- What it does: runs fore and aft under the right half of a mower's cargo tray and carries the floor to the frame.
- Datum: the axis of the rear fixing screw, M8, which runs crosswise; x forward.
- Rear support: a frame tab with an M8 thread, whose face is 15 mm outboard of the rail's middle. The screw (head 13 mm) can only be put in from the inboard side. A frame tube crosses below, its crest 10 mm under the datum.
- Front support: a steel leg, welded to the underside from x 639 to 713, which pivots on a bolt at x 643.
- The tray's aluminium floor lies 10 mm above the datum, held by 4.8 mm blind rivets at x 50, 340 and 630.
- The floor's turned-down lips leave room from x −34 to 720.
- Worst load: 630 N, all at mid-span.
- Yearly need: 300.

Tube crest and floor are 20 mm apart, so the rail is 20 mm high. I take steel box section, 30 × 20 × 2 mm, sawn to 744 mm, which fits between the lips. Steel, because the leg has to be welded to it; S235 is enough.

Between the screw and the leg's bolt the span is 643 mm. With 630 N in the middle the moment is 101 N m. Allowing for the rivet hole near mid-span, the stress is about 100 MPa.

The 30 mm width puts the outer wall against the frame tab. There the screw passes a 9 mm hole, and the inner wall has a 13.5 mm hole that lets the head through. The screw so clamps one wall on the tab and can't crush the section.

Three 4.9 mm holes in the top wall take the rivets, whose blind ends open inside the box. The rail is powder-coated after the leg is welded on.

The model, in CadQuery:

```python
"""Tray rail right. The brief's datum, the rear screw's axis, lies here at x = -250 (HOOP_X) and z = 0, so the brief's x is this x plus 250. Outboard is -y, up is +z."""

import cadquery as cq

CLEAR = {3: 3.2, 5: 5.5, 6: 6.6, 8: 9, 10: 11, 12: 13, 16: 17}  # clearance holes
RIVET_HOLE = 4.9
HOOP_X = -250
TRAY_RAIL, TRAY_RAIL_X, RAIL_ACCESS = (30, 20), (-278, 466), 13.5
RAIL_RIVETS = (-200, 90, 380)


def make_tray_rail_right():
    w, h = TRAY_RAIL
    length = TRAY_RAIL_X[1] - TRAY_RAIL_X[0]
    end = cq.Workplane("YZ", origin=(TRAY_RAIL_X[0], 0, 0))
    bar = end.rect(w, h).extrude(length).edges("|X").fillet(3)
    hollow = end.rect(w - 4, h - 4).extrude(length).edges("|X").fillet(1)
    rivets = (
        cq.Workplane("XY", origin=(0, 0, h / 2))
        .pushPoints([(x, 0) for x in RAIL_RIVETS])
        .circle(RIVET_HOLE / 2)
        .extrude(-3)
    )
    # the screw's head passes one wall and clamps the other
    screw = cq.Workplane("XZ", origin=(HOOP_X, 0, 0))
    clearance = screw.circle(CLEAR[8] / 2).extrude(w)
    access = screw.circle(RAIL_ACCESS / 2).extrude(-w)
    return bar.cut(hollow).cut(rivets).cut(clearance).cut(access)


result = make_tray_rail_right()
```
